A robot's forearm is a thin tube that has to end in a screwed joint. This part makes the change at the wrist. Datum: seam with the wrist, z = 0, z towards the tube.

- Wrist: collar on the −z side, 83 mm outside, 74 mm bore, 12 mm deep. A silicone band, 9 mm wide and 1.5 mm thick, lies round it up to the seam, covers the screws and brings it to 86 mm. Eight radial M3×10 countersunk screws lie 4.5 mm from its mouth and must draw the seam shut; a 4 mm dowel lies 3 mm from it.
- Tube: 84 mm outside, 2.5 mm wall, starts at z = 85 and is bonded on.
- A hose clamp, 20 mm wide with an 86 mm bore, is centred on z = 65.
- Four wires, each under 3 mm, run through.
- The wrist's brake can bend it with 80 N m.
- Splashes; weight counts, as it hangs far out.
- 1,000 a year.

A spigot, a shoulder and a plug on one axis make this a turned part. 6061-T6 bar takes threads well and keeps the far end of the arm light.

The spigot is 73.96 mm across and 10 mm long with a 6 mm wall, so the M3 threads go right through. They lie 0.15 mm nearer the shoulder than the collar's countersinks, which pulls the seam tight. Behind the spigot the bore opens from 62 to 73 mm to save weight.

The plug enters the tube by 25 mm and is 78.7 mm across, leaving 0.15 mm for adhesive all round. Its bonded area is about 6,200 mm². A bending moment of 80 N m shears it by at most 80,000 / (π × 39.35² × 25) = 0.66 MPa.

Outside, the 86 mm cylinder runs to z = 73, then tapers to the tube's 84 mm. The clamp overhangs the start of that taper by 2 mm.

The part in build123d (millimetres):

```python
"""Wrist sleeve."""

import math
from collections import namedtuple
from types import SimpleNamespace as Sizes
from build123d import *

LARGE = Sizes(
    name="Large", d=152, belly=159, crown=140, axis=85, top=186, reach=103, seam=142, blend=(8, 13), wall=5, cap_wall=2.6,
    band=12, band_grip=1.2, spigot=136, seam_m=4, seam_screw=16, seam_n=16, seam_in=6.4, web=7, seal=162,
    gear=32, gear_d=142, gear_flange=11, gear_pcd=132, gear_m=5, gear_screw=20, gear_body=115, seat=25, gear_end=55,
    out_d=110, out_pcd=100, out_screw=16, out_turn=0, stub=45, gear_bore=36, rated=178, peak=433, speed=120,
    stator=115, stack=25, overhang=6.5, gap_d=87, rotor_bore=72, slots=24, poles=28, motor_nm=4.3, window_r=50, lead_r=50, lead_d=3,
    hub=53, journal=45, shaft_bore=35, bearing=58, wave_t=0.65, ledge=42, sleeve=103, sleeve_d=131, plate_pcd=123, plate_m=4,
    brake=80, brake_h=22, brake_pcd=70, brake_m=3, brake_nm=5, encoder=66, pillar=40, top_pillar=10,
    tube=32, tube_wall=2, tube_seat=30, tube_bearing=37, tube_bearing_no=6706, bridge=Sizes(wall=46, foot=56, screw=51),
    grams=dict(case=2170, output=1200, input=790, stator=549, windings=370, rotor=367, brake=480, disc=45, encoder=45, bearing=40, tube_bearing=8))
MEDIUM = Sizes(
    name="Medium", d=118, belly=124, crown=110, axis=66, top=158, reach=78, seam=118, blend=(6, 14), wall=4.5, cap_wall=2.4,
    band=9, band_grip=1, spigot=104, seam_m=3, seam_screw=12, seam_n=12, seam_in=4.5, web=5.5, seal=157,
    gear=25, gear_d=110, gear_flange=9, gear_pcd=102, gear_m=4, gear_screw=16, gear_body=90, seat=21, gear_end=45,
    out_d=85, out_pcd=77, out_screw=12, out_turn=0, stub=38, gear_bore=29, rated=87, peak=204, speed=180,
    stator=85, stack=23, overhang=5.5, gap_d=63, rotor_bore=51, slots=18, poles=20, motor_nm=2.4, window_r=35.5, lead_r=36, lead_d=2.4,
    hub=46, journal=35, shaft_bore=27, bearing=47, wave_t=0.5, ledge=36, sleeve=90, sleeve_d=100, plate_pcd=92, plate_m=3,
    brake=64, brake_h=16, brake_pcd=56, brake_m=3, brake_nm=2.5, encoder=56, pillar=30, top_pillar=10,
    tube=22, tube_wall=2, tube_seat=20, tube_bearing=27, tube_bearing_no=6704, bridge=Sizes(wall=42.5, foot=49.5, screw=46),
    grams=dict(case=1060, output=560, input=380, stator=300, windings=185, rotor=180, brake=230, disc=25, encoder=35, bearing=30, tube_bearing=5.5))
SMALL = Sizes(
    name="Small", d=86, belly=89, crown=82, axis=60, top=140, reach=65, seam=94, blend=(11, 9), wall=None, cap_wall=2.2,
    band=9, band_grip=0.75, spigot=74, seam_m=3, seam_screw=10, seam_n=8, seam_in=4.5, web=6.5, seal=152,
    gear=17, gear_d=80, gear_flange=7, gear_pcd=74, gear_m=3, gear_screw=12, gear_body=64, seat=20, gear_end=41,
    out_d=60, out_pcd=54, out_screw=12, out_turn=11.25, stub=25, gear_bore=19, rated=31, peak=70, speed=180,
    stator=60, stack=10, overhang=4.5, gap_d=44, rotor_bore=33, slots=18, poles=16, motor_nm=0.5, window_r=23.8, lead_r=25.4, lead_d=1.6,
    hub=35, journal=25, shaft_bore=18, bearing=37, wave_t=0.4, ledge=32, sleeve=72, sleeve_d=74, plate_pcd=67, plate_m=3,
    brake=48, brake_h=15, brake_pcd=42, brake_m=2.5, brake_nm=0.8, encoder=48, pillar=32, top_pillar=8,
    tube=16, tube_wall=1.5, tube_seat=15, tube_bearing=21, tube_bearing_no=6702, bridge=None,
    grams=dict(case=490, output=270, input=160, stator=70, windings=55, rotor=60, brake=120, disc=12, encoder=28, bearing=22, tube_bearing=3.5))
KEYPAD_ROOM = 20  # the last wrist is this much longer
LONG = Sizes(**{**vars(SMALL), "top": SMALL.top + KEYPAD_ROOM, "seam": SMALL.seam + KEYPAD_ROOM, "top_pillar": SMALL.top_pillar + KEYPAD_ROOM})
BAND_T = 1.5
SPIGOT_PLAY = 0.04
LEAD_IN = 0.5
PIN = 4
PIN_L = 10
PIN_PROUD = 4
PIN_IN = 3
PIN_AT = 180
SCREW_DRAW = 0.15
SEAL_GLAND = 2.4
STUB = 10
PLATE_T = 9
ENCODER_H = 13
BOARD_T = 1.6
BIG_BOARD = Sizes(name="Large drive board", d=104, hole=24, pillar_r=46, link=28, tube=28, outlet=37, motor=45, lead=37, power_y=-3, bus_y=8.5, wire=3.4,
                  link_notch=17, motor_notch=12, crest=20, ribs=(30, 90, 150, 210, 285, 330))
WRIST_BOARD = Sizes(name="Wrist drive board", d=74, hole=15, pillar_r=31, link=20, tube=23, outlet=None, motor=29.5, lead=23, power_y=-3, bus_y=8.5, wire=2,
                    link_notch=14, motor_notch=7, crest=19, ribs=(30, 85, 114, 252, 285, 330))
LARGE.board = MEDIUM.board = BIG_BOARD
SMALL.board = LONG.board = WRIST_BOARD
for j in (LARGE, MEDIUM, SMALL, LONG):
    j.flange = j.band + 1
    j.stack_start = j.gear_end + STUB + 3
    j.stack_end = j.stack_start + j.stack
    j.pilot_d = j.stator - 3
    j.mouth = j.gear_d + 1
    j.track = j.mouth - SEAL_GLAND
    j.disc_d, j.ring_d = j.encoder - 16, j.encoder - 23.6
    j.brake_pilot, j.encoder_pilot = j.bearing - 7, j.disc_d + 4
    j.plate_top = j.sleeve + PLATE_T
    j.brake_top = j.plate_top + j.brake_h
    j.encoder_top = j.brake_top + ENCODER_H
    j.disc_seat, j.shaft_end, j.ring_seat = j.brake_top - 2, j.brake_top + 3, j.brake_top + 2.5
    j.board_z = j.plate_top + j.pillar
    j.boss_z = j.board_z + BOARD_T + j.top_pillar
    j.tube_length = j.encoder_top + j.web
FORE_D, FORE_WALL, FORE_SLEEVES, FORE_PLUG, SLEEVE_BORE = 84, 2.5, (125, 85), 25, 73
PITCH = {2: 0.4, 2.5: 0.45, 3: 0.5, 4: 0.7, 5: 0.8, 6: 1, 8: 1.25, 10: 1.5, 16: 2}
Drilling = namedtuple("Drilling", "at d depth tap tap_depth sink ream fine", defaults=(0, 0, 0, 0, 0))  # a row of a hole table; it runs down the z of "at"


def tapped(at, m, depth):
    return Drilling(at, round(m - PITCH[m], 2), depth + 2 * PITCH[m], m, depth)


def tapped_through(at, m, thickness, fine=0):
    pitch = fine or PITCH[m]
    return Drilling(at, round(m - pitch, 2), thickness + 4 * pitch, m, thickness + 2 * pitch, fine=fine)


def reamed(at, d, depth):
    return Drilling(at, d - 0.2, depth, ream=d)


def every(count, start=0):
    return [start + k * 360 / count for k in range(count)]


def ring_of(r, z, angles):
    """Places on a circle, looking up."""
    return [Rot(0, 0, a) * Pos(r, 0, z) for a in angles]


def spokes(r, z, angles):
    """Places on a cylinder, looking outward."""
    return [at * Rot(0, 90, 0) for at in ring_of(r, z, angles)]


def drills(table):
    """What the rows of a hole table take away."""
    tools = []
    for h in table:
        r, over = h.d / 2, 0.01 if h.sink else 0.3
        if h.tap:
            side = [(h.tap / 2, over), (h.tap / 2, -h.tap_depth), (r, -h.tap_depth), (r, -h.depth)]
        elif h.sink:
            side = [(h.sink / 2, over), (h.sink / 2, 0), (r, r - h.sink / 2), (r, -h.depth)]
        elif h.ream:
            side = [(h.ream / 2, over), (h.ream / 2, 0.5 - h.depth), (r, 0.5 - h.depth), (r, -h.depth)]
        else:
            side = [(r, over), (r, -h.depth)]
        tools.append(Solid.revolve(section([(0, over), *side, (0, -h.depth - 0.6 * r)]), 360, Axis.Z).moved(h.at))
    return tools


def broken(profile):
    """A profile of (r, z) or (r, z, chamfer), with its chamfers cut."""
    points = []
    for k, p in enumerate(profile):
        if len(p) == 2:
            points.append(p)
            continue
        for q in (profile[k - 1], profile[(k + 1) % len(profile)]):
            share = p[2] / math.dist(p[:2], q[:2])
            points.append((p[0] + (q[0] - p[0]) * share, p[1] + (q[1] - p[1]) * share))
    return points


def section(profile):
    """The half section of a round piece, on the XZ plane."""
    return Face(Wire.make_polygon([(r, 0, z) for r, z in broken(profile)]))


def seam_screw_places(size, sink=0, draw=SCREW_DRAW):
    """Round a collar whose mouth lies on z = 0 and whose body lies below it."""
    return spokes(size.d / 2 - BAND_T - sink, draw - size.seam_in, every(size.seam_n, 180 / size.seam_n))


def seam_pin_place(size):
    """Where the dowel leaves the spigot."""
    return spokes((size.spigot - SPIGOT_PLAY) / 2, -PIN_IN, [PIN_AT])[0]


def spigot_holes(size, at, wall=None):
    places = [at * p for p in seam_screw_places(size, (size.d - size.spigot) / 2 - BAND_T)]
    grip = size.seam_screw - (size.d - size.spigot) / 2 + BAND_T + 1
    threads = [tapped_through(p, size.seam_m, wall) if wall else tapped(p, size.seam_m, grip) for p in places]
    return [*threads, reamed(at * seam_pin_place(size), PIN, wall + 2 if wall else PIN_L - PIN_PROUD + 0.5)]


def sleeve_profile(length):
    spigot, plug, bore = (SMALL.spigot - SPIGOT_PLAY) / 2, FORE_D / 2 - FORE_WALL - 0.15, SMALL.spigot / 2 - 6
    return [(bore, -SMALL.flange, LEAD_IN), (spigot, -SMALL.flange, LEAD_IN), (spigot, 0), (SMALL.d / 2, 0), (SMALL.d / 2, length - 12), (FORE_D / 2, length),
            (plug, length), (plug, length + FORE_PLUG, 1), (SLEEVE_BORE / 2, length + FORE_PLUG), (SLEEVE_BORE / 2, 12), (bore, 3)]


profile = sleeve_profile(FORE_SLEEVES[1])
holes = spigot_holes(SMALL, Pos(), 6)

with BuildPart() as piece:
    revolve(section(profile), Axis.Z)
    if holes:
        add(drills(holes), mode=Mode.SUBTRACT)

result = piece.part
```
